- Housing for the worm gear that tilts a welding positioner's table. It is bolted to a vertical plate and packed with grease.
- Datum: the pinion shaft's axis and the plate's face.
- The plate has three M10 threads, 113 mm from the datum axis: one straight away from the worm, the others 46 degrees above and below the direction of the worm.
- A sleeve of 80.05 mm, which holds the shaft's bush, reaches 40 mm in from the plate.
- Worm wheel: 198.5 mm across; with its hub it runs from 41.5 to 95.5 mm off the plate. The shaft ends at 101 mm.
- Worm: square to the shaft, 121 mm from its axis and 63.5 mm off the plate; 59.3 mm over the thread. Its two bearings have 62 mm outside diameter, with backs 110 mm either side of the shaft's axis.
- A sloping wall passes 113 mm from the datum axis, at 45 degrees below the side away from the worm.
- The beam that carries the table swings past 130 mm from the datum axis, at 40 degrees above the side away from the worm.
- Worm thrust: 7.6 kN, either way. 60 a year.

Worm and wheel only run well if their axes stay 121 mm apart and square under 7.6 kN, so the case is one solid piece. At 60 a year a casting pattern would not pay; it is milled from S235 plate 110 mm thick, faced on both sides to 101.6 mm.

The wheel's pocket is 204 mm across and 61 mm deep, which leaves almost 3 mm round the wheel and 1 mm behind it. A through bore of 80 mm takes the sleeve.

One straight 62 mm bore holds both worm bearings, so they are in line by construction, and the 59 mm worm can enter through it. A second pocket joins it to the wheel.

Outside, the case is round about the wheel and square about the worm, where the end caps need flat faces. A flat clears the sloping wall by 3 mm and leaves 8 mm of metal beside the pocket. A step on the back, 12 mm high, gives the vise its grip.

CAD program (CadQuery, mm):

```python
"""Tilt case, lying with its back on the plate's face, z = 0.
The pinion shaft's axis is z, the worm lies toward +x, and +y is up on the machine."""

import math
import cadquery as cq


def polar(radius, angle):
    return radius * math.cos(math.radians(angle)), radius * math.sin(math.radians(angle))


def corners(x, y):
    return [(x, y), (-x, y), (-x, -y), (x, -y)]


def top(z):
    return cq.Plane.XY((0, 0, z))


def pitch_radius(gear):
    return gear["module"] * gear["teeth"] / 2


PLATE_1_4 = 6.35
PITCH = {4: 0.7, 5: 0.8, 6: 1, 8: 1.25, 10: 1.5, 12: 1.75, 16: 2, 20: 2.5}
CLEAR = {4: 4.5, 5: 5.5, 6: 6.6, 8: 9, 10: 11, 12: 13.5, 16: 17.5, 20: 22}
WORM_BEARING = dict(bore=30, outside=62, width=17.25, cone=16, cup=14, roller=7.5, rollers=16, corner=1)  # ISO 355, 30206
NOSE_R = 90
SLOPE = 45
WORM_MODULE = 3.15
WORM_D = 53
TILT_WHEEL = dict(module=WORM_MODULE, teeth=60, shift=0, backlash=0.2)
SECTOR = dict(module=6, teeth=100, shift=-0.4, backlash=0.25)
TILT_PINION = dict(module=6, teeth=13, shift=0.4, backlash=0.25)
TILT_PINION_ANGLE = 320
TILT_PINION_Y, TILT_PINION_H = polar(pitch_radius(SECTOR) + pitch_radius(TILT_PINION), TILT_PINION_ANGLE)
TILT_CENTRES = pitch_radius(TILT_WHEEL) + WORM_D / 2
CASE_T = 101.6
CASE_R = 122
CASE_REAR = 164
CASE_POCKET = 204
CASE_FLOOR = 40.5
CASE_WORM = 63.5
CASE_FLAT, CASE_GAP = (TILT_PINION_Y + TILT_PINION_H) * math.cos(math.radians(SLOPE)) + NOSE_R - PLATE_1_4, 3  # from the pinion shaft's axis to the sloping wall
CASE_SCREWS, CASE_LOBE, CASE_BORE = [polar(113, a) for a in (46, 180, -46)], 16, 80
CASE_ENDS = [cq.Plane((TILT_CENTRES, side * CASE_R, CASE_WORM), (1, 0, 0), (0, side, 0)) for side in (1, -1)]
CASE_FOOT, CASE_FOOT_HIGH = 180, 12  # a step on its back, which the vise grips
WORM_POCKET, WORM_POCKET_R, WORM_POCKET_FLOOR = (63, 96), 11, 32
COVER_SCREWS = [polar(113, a) for a in (95, 138, 265)] + [(155, -62), (155, 62)]
CAP_SCREWS = corners(29, 29)
THREAD_DEEP = 16


def cut_holes(body, points, diameter, depth, face):
    """Holes that go in from the plane face."""
    return body.copyWorkplane(cq.Workplane(face)).pushPoints(points).circle(diameter / 2).cutBlind(-depth)


def cut_blind_threads(body, points, size, face):
    body = cut_holes(body, points, size, THREAD_DEEP, face)
    return cut_holes(body, points, size - PITCH[size], THREAD_DEEP + 3 * PITCH[size], face)


def cut_flat(body, angle, distance):
    beyond = (
        cq.Workplane("XY")
        .box(CASE_R, 2 * CASE_R, CASE_T, centered=(False, True, False))
        .translate((distance, 0, 0))
        .rotate((0, 0, 0), (0, 0, 1), angle)
    )
    return body.cut(beyond)


def case_blank():
    """The tilt gear case about its pinion: round the wheel, square round the worm, with a flat toward the sloping wall."""
    blank = (
        cq.Workplane("XY")
        .moveTo(0, -CASE_R)
        .lineTo(CASE_REAR, -CASE_R)
        .lineTo(CASE_REAR, CASE_R)
        .lineTo(0, CASE_R)
        .threePointArc((-CASE_R, 0), (0, -CASE_R))
        .close()
        .extrude(CASE_T)
    )
    lobe = cq.Workplane("XY").pushPoints([CASE_SCREWS[1]]).circle(CASE_LOBE).extrude(CASE_T)
    return cut_flat(blank.union(lobe), 180 + SLOPE, CASE_FLAT - CASE_GAP)


steps = (
    cq.Workplane("XY")
    .pushPoints([(0, side * (CASE_FOOT + CASE_R) / 2) for side in (-1, 1)])
    .box(2 * CASE_REAR, CASE_R, CASE_FOOT_HIGH, centered=(True, True, False))
)
worm_pocket = (
    cq.Workplane("XY", origin=(TILT_CENTRES, 0, WORM_POCKET_FLOOR))
    .box(*WORM_POCKET, CASE_T, centered=(True, True, False))
    .edges("|Z")
    .fillet(WORM_POCKET_R)
)

case = case_blank().cut(steps)
case = cut_holes(case, [(0, 0)], CASE_POCKET, CASE_T - CASE_FLOOR, top(CASE_T))
case = cut_holes(case, [(0, 0)], CASE_BORE, CASE_T, top(CASE_T))
case = cut_holes(case, CASE_SCREWS, CLEAR[10], CASE_T, top(CASE_T))
case = case.cut(worm_pocket)
case = cut_holes(case, [(0, 0)], WORM_BEARING["outside"], 2 * CASE_R, CASE_ENDS[0])
case = cut_blind_threads(case, COVER_SCREWS, 8, top(CASE_T))
for end in CASE_ENDS:
    case = cut_blind_threads(case, CAP_SCREWS, 8, end)

result = case
```
